Behind the connector of a prosthetic foot, a metal tail carries open bolt and dowel holes. A cover is needed to close them and lead water away. Distances run rearwards from the connector's upright axis; heights are from the ground.

- Seat: a plane 56 mm high at 6 mm, rising 8° rearwards. The tail is 44 mm wide, narrows rearwards and ends at 44 mm.
- Round the axis stands a metal ring of 22.5 mm radius, which the cover must clear.
- Two upright locating holes, 3 mm wide and 2.5 mm deep, at 34 mm, 14 mm either side of the centreline.
- Two M8 bolt ends stand up to 1 mm proud at 28 mm, 8.5 mm either side; they lean forward by 20°.
- Two 2.5 mm dowel holes open at 38 mm, 8 mm either side.
- A drain slot in the tail begins at 37 mm, on the centreline, and runs out at the rear.
- No load. Sun, sweat, salt and chlorinated water.
- 3,000 a year, fixed permanently.

With no load to carry, the cover only has to fit, drain and survive weather. ASA does that, and injection moulding gives the curved top and the pegs in one piece. The mould parts along the seat.

Two 2.7 mm pegs, 2 mm long, enter the 3 mm holes and leave 0.15 mm all round for glue. The front is cut at 23 mm radius, 0.5 mm clear of the metal ring, and runs forward along both sides as slim horns. From there a scoop rises to a crest.

Behind that crest the top dips and water would stand, so a channel of 3.5 mm radius cuts through the crest on the centreline. Its floor is 1.3 mm above the seat and rises rearwards with it by 8°. In standing, water therefore runs forward to the gap round the ring and out past the horns. When the toe lifts by more than 8°, it runs back into a notch over the tail's drain slot. Pockets 9 mm wide leave 1 mm over the bolt ends, so the cover rests on its seat and not on the bolts. The outer top edge is rounded to 1.5 mm.

The part in CadQuery (millimetres):

```python
"""Tail cover. x runs rearwards from the connector's upright axis, z up from the ground.

The pyramid is the connector, and the band is the ring round it. Bolts, tail outline and drain notch are given in the clamp's frame, which starts between the bolts at CLAMP_X and CLAMP_Z and leans forward by 20° with them.
"""

import math
import cadquery as cq

ANKLE_X = 174  # the pyramid's axis; this and CLAMP_X run from the toe's tip
BOND = 0.15
SLOPE = 20
CLAMP_X, CLAMP_Z = 204.5, 52.2
CLAMP = cq.Plane(cq.Location((CLAMP_X - ANKLE_X, 0, CLAMP_Z), (0, -SLOPE, 0)))  # seen from the pyramid's axis
UPPER_T, SPACER_T, LOWER_T, PLATE_T = 3.3, 2.5, 5.2, 1.5
LOWER_TOP_Z = -UPPER_T - SPACER_T
LOWER_UNDER_Z = LOWER_TOP_Z - LOWER_T
BOLT_D = 8
BOLT_L = 20
BOLT_TIP_Z = BOLT_L + LOWER_UNDER_Z - PLATE_T
BOLT_SPAN = 17
BOLTS = [(0, -BOLT_SPAN / 2), (0, BOLT_SPAN / 2)]
TAIL_WIDEST, TAIL_BEND, TAIL_CORNER, TAIL_END = (-17, 22.1), (-2, 20.7), (14.2, 10.6), 15.5
TAIL_CORNER_R = 2
NOTCH_ROOT, NOTCH_R, NOTCH_FLARE = 10.5, 2.1, 14  # the drain between the bolts
TOP_Z = 75.7
BAND_TOP_Z = 56
BAND_UNDER_Z = 52
NOSE_START = (-31.6, 20.9)
SEAT_X, SEAT_SLOPE = 6, 8  # the cover's seat leaves the band's top so far behind the axis
PEGS = [(34, -14), (34, 14)]
PEG_D = 3
PEG_L = 2
LEAD_IN = 0.4
COVER_TOP = [(23, 59.7), (26.5, 63.3), (27.3, 63.3), (28.5, 62.8), (40, 64.1)]  # (radius, z): lip, scoop, crest and the dish behind it
CROWN_X, CROWN_Z, CROWN_R = 35, 63.9, 100
HORN_X, HORN_SLOPE, COVER_EDGE = 11.5, 35, 1.5
CHANNEL_R, CHANNEL_FLOOR = 3.5, 1.3
TIP_ROOM_D, TIP_ROOM = 9, 1  # room round and over the bolts' tips
FAR = 60  # how far tool bodies reach past the piece


def tail_outline():
    """The tail's outline in the clamp's frame, with the cover's nose."""
    widest, bend, corner, tip = (cq.Vector(*p) for p in (TAIL_WIDEST, TAIL_BEND, TAIL_CORNER, NOSE_START))
    side = cq.Edge.makeTangentArc(widest, cq.Vector(1, 0), bend)
    shoulder = cq.Edge.makeTangentArc(bend, side.tangentAt(1), corner)
    flank = cq.Edge.makeTangentArc(widest, cq.Vector(-1, 0), tip)
    nose = cq.Edge.makeTangentArc(tip, flank.tangentAt(1), cq.Vector(tip.x, -tip.y))
    end = cq.Edge.makeThreePointArc(corner, cq.Vector(TAIL_END, 0), cq.Vector(corner.x, -corner.y))
    plan = cq.Sketch()
    for edge in (side, shoulder, flank):
        plan = plan.edge(edge).edge(edge.mirror("XZ"))
    return plan.edge(nose).edge(end).assemble().vertices(">X").fillet(TAIL_CORNER_R).reset()


def notch():
    """The drain notch in the tail."""
    flare = math.radians(NOTCH_FLARE)
    root_x, root_y = NOTCH_ROOT - NOTCH_R * math.sin(flare), NOTCH_R * math.cos(flare)
    mouth_y = root_y + TAIL_END * math.sin(flare)
    return (
        cq.Workplane(CLAMP)
        .moveTo(root_x, -root_y)
        .threePointArc((NOTCH_ROOT - NOTCH_R, 0), (root_x, root_y))
        .polarLine(TAIL_END, NOTCH_FLARE)
        .vLineTo(-mouth_y)
        .close()
        .extrude(FAR / 2)
    )


SEAT = cq.Plane(cq.Location((SEAT_X, 0, BAND_TOP_Z), (0, -SEAT_SLOPE, 0)))  # the cover's seat, seen from the pyramid's axis


def seat_z(x):
    return BAND_TOP_Z + (x - SEAT_X) * math.tan(math.radians(SEAT_SLOPE))


crown = cq.Workplane("YZ", origin=(CROWN_X, 0, CROWN_Z - CROWN_R)).sphere(CROWN_R)
cover = (
    cq.Workplane(CLAMP)
    .placeSketch(tail_outline())
    .extrude(FAR / 2)
    .intersect(crown)
    .faces("%SPHERE")
    .edges()
    .fillet(COVER_EDGE)
)

# seat, horns' slope and horns' front
horn_z = seat_z(HORN_X) + 1
wedge = (
    cq.Workplane("XZ")
    .polyline([
        (HORN_X, seat_z(HORN_X)),
        (FAR, seat_z(FAR)),
        (FAR, horn_z + (FAR - HORN_X) * math.tan(math.radians(HORN_SLOPE))),
        (HORN_X, horn_z),
    ])
    .close()
    .extrude(FAR, both=True)
)
cover = cover.intersect(wedge)

dish = (
    cq.Workplane("XZ")
    .polyline([(0, BAND_UNDER_Z), (COVER_TOP[0][0], BAND_UNDER_Z), *COVER_TOP, (COVER_TOP[-1][0], TOP_Z), (0, TOP_Z)])
    .close()
    .revolve(360, (0, 0, 0), (0, 1, 0))
)
channel = (
    cq.Workplane(SEAT)
    .transformed(rotate=(0, 90, 0), offset=(0, 0, CHANNEL_FLOOR + CHANNEL_R))
    .cylinder(2 * FAR, CHANNEL_R)
)
cover = cover.cut(dish).cut(channel).cut(notch())

# room for the bolts' tips, round in the clamp's frame but sunk straight down
tips = (
    cq.Workplane(CLAMP)
    .workplane(offset=BOLT_TIP_Z + TIP_ROOM)
    .pushPoints([(x + TIP_ROOM, y) for x, y in BOLTS])
    .circle(TIP_ROOM_D / 2)
)
for rim in tips.vals():
    room = cq.Solid.extrudeLinear(cq.Face.makeFromWires(rim), cq.Vector(0, 0, -BOLT_D))
    cover = cover.cut(cq.Workplane(obj=room))

pegs = (
    cq.Workplane("XY", origin=(0, 0, seat_z(PEGS[0][0]) - PEG_L))
    .pushPoints(PEGS)
    .circle(PEG_D / 2 - BOND)
    .extrude(PEG_L + 1)
    .edges("<Z")
    .chamfer(LEAD_IN)
)
result = cover.union(pegs)
```
